- Where it works: at each end of a servo motor's stator, the coil heads of three phases lie in rings, one outside the other. This part keeps the innermost ring from touching the middle one.
- Inner ring: outer radius 21.9 mm. Middle ring: inner radius 22.4 mm.
- From the end of the stack, the coils are still spreading into their rings up to 6 mm; the heads end at 17.5 mm.
- Connecting leads cross over the heads just beyond.
- Slid in endwise after all coils are in place, then laced and impregnated.
- 600 V DC link between phases; 155 °C.
- 12,000 a year.

Only 0.5 mm lies between the two rings, so the separator has to be film. Two layers of 0.2 mm fit, and two layers are needed where a band closes on itself.

A strip of PPSU is cut and rolled round the inner ring at 21.92 mm radius. It runs on past its own beginning by 24°, about 9 mm, so no straight gap opens between the phases. The overlapping end steps out by 0.25 mm and still stays inside the 22.4 mm radius. An open roll also adapts to a winding that is not perfectly round, which a closed tube could not.

The band is 14 mm wide. It starts at 6 mm, where the coils have settled into their rings, and stands 2.5 mm over the heads, so that a crossing lead meets film before it meets the other phase.

CAD program (OpenSCAD, mm):

```openscad
// Inner separator. A band of film round phase W's tier, from the flares to over the crown; its ends lap by about 9. z = 0 is its edge at the flares, 6 from the end of the stack.

$fn = 360;

FILM = 0.2;
FILM_PLAY = 0.02;
FLARE_END = 6;
HEAD_L = 17.5;
TIER_W = 2.3;
TIERS = [["W", 19.6], ["V", 22.4], ["U", 25.2]];  // inner radius of each phase's winding heads
// the films round the heads stand over the crown, and step out to lap their own beginning
FILM_PROUD = 2.5;
LAP_ANGLE = 24;
LAP_STEP = 0.25;
SEPARATOR_L = HEAD_L + FILM_PROUD - FLARE_END;
phase = "W";

r = TIERS[search([phase], TIERS)[0]][1] + TIER_W + FILM_PLAY;

// points of an arc centred at [x, 0]
function arc(x, radius, start, angle) =
    let (n = ceil(angle * $fn / 360))
    [for (i = [0 : n])
        let (a = start + angle * i / n)
        [x + radius * cos(a), radius * sin(a)]];

// one face of the film: most of a turn, then the lap, stepped out
function face(radius) = concat(
    arc(0, radius, 0, 270),
    arc(LAP_STEP, radius, 270, 90 + LAP_ANGLE)
);

function reversed(points) = [for (i = [len(points) - 1 : -1 : 0]) points[i]];

module band() {
    linear_extrude(height = SEPARATOR_L)
        polygon(concat(face(r + FILM), reversed(face(r))));
}

band();
```
